Design the box on the rear of a robot's base, where the controller's cables end. Datum: centre of its mounting face; y up, z away from the base (mm). The floor is at y −100.
- Base: M5 threads at (±78, ±60), and one for an earth lead at (78, −38).
- Harness: M32 gland at (0, −59), into the base.
- Circuit boards, undersides at z 14: 164 × 92 centred on (0, 18), M3 at x 0 and ±65, y −23 and 59; 50 × 20 centred on (−30, 76), M3 at x −50.5 and −9.5.
- Motor socket, facing +z at (123, 8): flange 113 high × 43 wide, M4 at 103 × 32, and a body 78 × 34 behind the flange.
- Data socket, facing −x at y 50, z 54: 20 mm neck, flange 30 square, M3 on a 32 circle.
- Lid: M5 at (±81, ±83), with a flat gasket. It comes off without disturbing either socket.
- IP54, in a welding shop; 1,000 a year.

Both sockets must stay put when the lid comes off, so neither can sit in it. The motor socket faces the rear, as the lid does, and therefore gets a pod of its own beside the box, open to the same inside. The data socket goes in the opposite wall.

Box and pod are one sand casting in A356. It has no seams to seal, and one core forms the whole inside. Walls are 5 mm with 1.5° of draft. They thicken to 7 mm behind the motor socket and 6.5 mm behind the data socket, where the screws need thread. The motor socket is sunk 10 mm into the pod, whose rear is therefore 17 mm thick round it.

The box is 186 × 190 mm and 86 mm deep. Posts left in the corners of the opening take the lid's screws outside the sealed room. Small cast posts rise 9 mm from the back to carry the boards. The bottom stays 5 mm off the floor.

The model, in build123d:

```python
"""Connection box."""

import math
from functools import cache
from typing import NamedTuple
from build123d import *

PITCH = {2: 0.4, 2.5: 0.45, 3: 0.5, 4: 0.7, 5: 0.8, 6: 1, 8: 1.25, 10: 1.5, 12: 1.75, 14: 1.5, 16: 2}  # M14 is a fine thread
CLEAR = {2.5: 2.9, 3: 3.4, 4: 4.5, 5: 5.5, 6: 6.6, 8: 9, 10: 11, 12: 13.5, 16: 18}
CLINCH = {4: (5.4, 7.9, 2), 5: (6.4, 8.7, 2)}  # self-clinching nuts: hole, diameter, height
CUT = Mode.SUBTRACT


def facing(way, x=0, y=0, z=0):
    """A plane through a point that looks along an axis."""
    normal = [(1 if way[0] == "+" else -1) * (way[1] == a) for a in "XYZ"]
    return Plane((x, y, z), x_dir=(0, 1, 0) if way[1] == "X" else (1, 0, 0), z_dir=normal)


def polar(r, angle, x=0, y=0):
    return x + r * math.cos(math.radians(angle)), y + r * math.sin(math.radians(angle))


def ring(d, count, start=0):
    return [polar(d / 2, start + 360 * k / count) for k in range(count)]


def grid(xs, ys):
    return [(x, y) for x in xs for y in ys]


def turned(*profile, rounds=()):
    """A solid of revolution about z from (radius, z) corners; rounds: (corner's number, radius)."""
    with BuildPart() as solid:
        with BuildSketch(Plane.XZ) as half:
            Polygon(*profile, align=None)
            for k, r in rounds:
                fillet(half.vertices().sort_by_distance((*profile[k], 0))[0], r)
        revolve(axis=Axis.Z)
    return solid.part


def boss(d, height, draft=5, edge=1.5):
    """A cast boss whose top, d across, lies on z = 0."""
    return turned((0, 0), (d / 2, 0), (d / 2 + height * math.tan(math.radians(draft)), -height), (0, -height), rounds=[(1, edge)] if edge else ())


def drafted(plan, z0, z1, draft=0):
    """A plan that is extruded from z0 to z1, and narrows on the way by its draft."""
    with BuildPart() as block:
        extrude(Pos(0, 0, z0) * plan, amount=abs(z1 - z0), dir=(0, 0, 1), taper=draft)
        if z1 < z0:
            mirror(about=Plane.XY.offset(z0), mode=Mode.REPLACE)
    return block.part


def outline(corners, r=0):
    area = sum(a[0] * b[1] - a[1] * b[0] for a, b in zip(corners, corners[1:] + corners[:1]))
    with BuildSketch() as plan:
        Polygon(*corners[:: 1 if area > 0 else -1], align=None)
        if r:
            fillet(plan.vertices(), r)
    return plan.sketch


def prism(corners, z0, z1, r=0, draft=0):
    return drafted(outline(corners, r), z0, z1, draft)


def slab(x0, x1, y0, y1, z0, z1, r=0, draft=0):
    return prism([(x0, y0), (x1, y0), (x1, y1), (x0, y1)], z0, z1, r, draft)


class Holes(NamedTuple):
    """A pattern of holes under a face. kind: drilled, reamed, tapped or clinched. A blind thread is drilled three pitches deeper."""

    face: Plane
    spots: list
    d: float
    depth: float
    kind: str = "drilled"
    through: bool = False
    counterbore: tuple = ()  # diameter, and height above the face
    countersink: float = 0

    def places(self, lift=0):
        return [self.face.location * Pos(x, y, lift) for x, y in self.spots]

    def pilot(self):
        """Diameter and depth of the drill."""
        if self.kind == "tapped":
            return self.d - PITCH[self.d], self.depth + (0 if self.through else 3 * PITCH[self.d])
        if self.kind == "reamed":
            return round(self.d) - 0.2, self.depth + (0 if self.through else 1.5)
        return self.d, self.depth

    def rooms(self):
        r, (drill, deep) = (CLINCH[self.d][0] if self.kind == "clinched" else self.d) / 2, self.pilot()
        mouth = [(0, 0), (r, 0)]
        if self.counterbore:
            mouth = [(0, self.counterbore[1]), (self.counterbore[0] / 2, self.counterbore[1]), (self.counterbore[0] / 2, 0), (r, 0)]
        if self.countersink:
            mouth = [(0, 0), (self.countersink / 2, 0), (r, r - self.countersink / 2)]
        step = [(drill / 2, -self.depth), (drill / 2, -deep)] if deep > self.depth else []
        room = turned(*mouth, (r, -self.depth), *step, (0, -deep - (0 if self.through else drill / 2 * math.tan(math.radians(20)))))
        return [place * room for place in self.places()]

    def threads(self):
        return [thread(self.d, a.position, b.position) for a, b in zip(self.places(), self.places(-self.depth))]


def tapped(face, spots, d, depth, through=False):
    return Holes(face, spots, d, depth, "tapped", through)


def clearance(face, spots, screw, depth, **head):
    return Holes(face, spots, CLEAR[screw], depth, through=True, **head)


def thread(d, start, end, male=False, pitch=None):
    return {"male": male, "d": d, "pitch": pitch or PITCH[d], "from": list(start), "to": list(end)}


def rooms(*patterns):
    return [room for pattern in patterns for room in pattern.rooms()]


NECK_END = -227  # the mounting face in the base's frame; the spots of the next two patterns have y down from the floor, and x reversed
BOX_THREADS = tapped(facing("-X", NECK_END), grid((-78, 78), (-40, -160)), 5, 13)
BASE_EARTH_THREAD = BOX_THREADS._replace(spots=[(-78, -62)])
BOX_W, BOX_H, BOX_DEPTH, BOX_Z, BOX_CORNER, BOX_WALL, BOX_DRAFT = 186, 190, 86, 100, 12, 5, 1.5
BOX_TAPER = BOX_DEPTH * math.tan(math.radians(BOX_DRAFT))
LID_SPOTS = grid(*((BOX_CORNER - size / 2, size / 2 - BOX_CORNER) for size in (BOX_W, BOX_H)))
LID_THREADS = tapped(facing("+Z", z=BOX_DEPTH), LID_SPOTS, 5, 14)
POD, POD_DEPTH, POD_ROOF = (80, 158, -60, 76), 68, 51  # the pod on the +x side, which carries the motor socket
MOTOR_SOCKET = facing("+Z", 123, 8, 58).rotated((0, 0, 90))  # sunk into the pod's rear
SOCKET_RECESS, SOCKET_WINDOW = (116, 46, 5), (86, 35, 5)
MOTOR_SOCKET_THREADS = tapped(MOTOR_SOCKET, grid((-51.5, 51.5), (-16, 16)), 4, MOTOR_SOCKET.origin.Z - POD_ROOF, through=True)  # size 16 B
DATA_SOCKET, DATA_RECESS, DATA_WALL = facing("-X", -90.5, 50, 54), (34, 34, 5), 6.5  # on the -x side
DATA_HOLE = Holes(DATA_SOCKET, [(0, 0)], 21, DATA_WALL, through=True)
DATA_SOCKET_THREADS = tapped(DATA_SOCKET, ring(32, 4, 45), 3, DATA_WALL, through=True)
GLAND_D = 32
GLAND = facing("+Z", 0, -59, BOX_WALL)
GLAND_HOLE = Holes(GLAND, [(0, 0)], GLAND_D + 0.2, BOX_WALL, through=True)
BOX_HOLES = clearance(facing("+Z", z=BOX_WALL), [(-x, -y - BOX_Z) for x, y in BOX_THREADS.spots + BASE_EARTH_THREAD.spots], 5, BOX_WALL)
BOARD_Z = 14
CONVERTER_AT = (0, 18)
CONVERTER_SPOTS = grid((-65, 0, 65), (-41, 41))
MEMORY_AT = (-30, 76)
MEMORY_SPOTS = grid((-20.5, 20.5), (0,))
BOARD_THREADS = tapped(facing("+Z", z=BOARD_Z), [(at[0] + x, at[1] + y) for at, spots in ((CONVERTER_AT, CONVERTER_SPOTS), (MEMORY_AT, MEMORY_SPOTS)) for x, y in spots], 3, 8)


def recess(size, z0, z1):
    long, wide, r = size
    return slab(-long / 2, long / 2, -wide / 2, wide / 2, z0, z1, r=r)


def box_plan(inset=0):
    x, y = BOX_W / 2 - inset, BOX_H / 2 - inset
    return outline([(-x, -y), (x, -y), (x, y), (-x, y)], BOX_CORNER - inset)


def box_opening(inset=0):
    """The inside, which leaves a post in each corner for the lid's screws"""
    (x, y), (u, v) = ((BOX_W / 2 - inset - wall, BOX_H / 2 - inset - wall) for wall in (BOX_WALL, BOX_CORNER + 5))
    quarter = [(x, v), (u, v), (u, y)]
    half = quarter + [(-a, b) for a, b in quarter[::-1]]
    return outline(half + [(-a, -b) for a, b in half], 5)


@cache
def box_body():
    with BuildPart() as box:
        add(drafted(box_plan(), 0, BOX_DEPTH, BOX_DRAFT))
        pod = slab(*POD, 0, POD_DEPTH, r=10, draft=BOX_DRAFT)
        add(pod.fillet(6, pod.edges().group_by(Axis.Z)[-1]))
        fillet([edge for edge in box.edges(Select.NEW) if edge.center().Z > 1], 4)
    return box.part


@cache
def box_room():
    with BuildPart() as room:
        loft([Pos(0, 0, BOX_WALL) * box_opening(), Pos(0, 0, BOX_WALL + BOX_DEPTH) * box_opening(BOX_TAPER)], ruled=True)
        add(slab(POD[0] - 10, POD[1] - BOX_WALL, POD[2] + BOX_WALL, POD[3] - BOX_WALL, BOX_WALL, POD_ROOF, r=5, draft=BOX_DRAFT))
        add([place * boss(8, BOARD_Z - BOX_WALL, edge=0) for place in BOARD_THREADS.places()], mode=CUT)
        add(DATA_SOCKET * recess([size + 4 for size in DATA_RECESS], -DATA_WALL, 0), mode=CUT)
    return room.part


@cache
def make_connection_box():
    with BuildPart() as box:
        add(box_body())
        add(box_room(), mode=CUT)
        add([MOTOR_SOCKET * recess(SOCKET_RECESS, 0, 20), MOTOR_SOCKET * recess(SOCKET_WINDOW, -10, 0), DATA_SOCKET * recess(DATA_RECESS, 0, 5)], mode=CUT)
        add(rooms(GLAND_HOLE, BOX_HOLES, DATA_HOLE, BOARD_THREADS, LID_THREADS, MOTOR_SOCKET_THREADS, DATA_SOCKET_THREADS), mode=CUT)
    return box.part


result = make_connection_box()
```
